- Closes the back of a benchtop oven's hot section, and lets out the cooling air that rises between the insulated liner and the skins.
- Datum: bench, middle of the cabinet; x right, z up, in mm.
- Seats on the cabinet's rear flanges, which lie in one plane and reach from x ±195 to ±211. The roof is at z 587; a separate plate closes the bay below z 155.
- M4 threads in those flanges at x ±202, z 185, 368 and 551.
- A vacuum flange, 40 in diameter, stands out at x 0, z 440. The cover must pass over it.
- The air comes up through slots of 27 cm² in all. The outlet must not throttle it, and must keep fingers out.
- Removed for service. 400 a year.

The flanges behind it are flat and hold it at six points, so a flat sheet does, with no folds. I take 0.6 mm steel, laser cut and powder coated, 418 x 429 mm with corners of 3 mm. It stays 2 mm inside the cabinet's outline at the sides and top, so no edge stands out.

Warm air gathers at the top, so the outlet is a row of 29 upright slots centred at z 540. Each is 4 x 50 mm, narrow enough to stop a finger. Together they open about 57 cm², twice the area that feeds them.

The hole for the vacuum flange is 42 mm: 1 mm of play all round lets the cover come straight off once the user's clamp is removed. The screw holes are 4.5 mm for M4.

CAD program (CadQuery, mm):

```python
"""Rear cover."""

import cadquery as cq

SIDES = (-1, 1)
CLEAR = {3: 3.4, 4: 4.5, 5: 5.5, 6: 6.6}
WIDTH, DEPTH, HEIGHT = 422, 424, 587
REAR_T = 0.6
DECK_Z = 159
REAR_SCREW_X, REAR_SCREW_ZS = 202, (185, 368, 551)
VENT_W = 4  # air slots
AXIS_Z = 373
KF_PORT = (0, 67)
KF_D = 40


def across(y):
    """The x, z plane at depth y; its normal points to the front."""
    return cq.Workplane("XZ", origin=(0, y, 0))


def on_back(port):
    """x and z in the cabinet of a port in the chamber's back."""
    return port[0], AXIS_Z + port[1]


REAR_SCREW_XZ = [(s * REAR_SCREW_X, z) for s in SIDES for z in REAR_SCREW_ZS]

low, high = DECK_Z - 3, HEIGHT - 2
result = (
    across(DEPTH)
    .center(0, (low + high) / 2)
    .rect(WIDTH - 4, high - low)
    .extrude(-REAR_T)
    .edges("|Y")
    .fillet(3)
    .copyWorkplane(across(DEPTH))
    .pushPoints([on_back(KF_PORT)])
    .circle(KF_D / 2 + 1)
    .cutBlind(-REAR_T)
    .copyWorkplane(across(DEPTH))
    .pushPoints(REAR_SCREW_XZ)
    .circle(CLEAR[4] / 2)
    .cutBlind(-REAR_T)
    .copyWorkplane(across(DEPTH))
    .center(0, 540)
    .rarray(12, 1, 29, 1)
    .slot2D(50, VENT_W, 90)
    .cutBlind(-REAR_T)
)
```
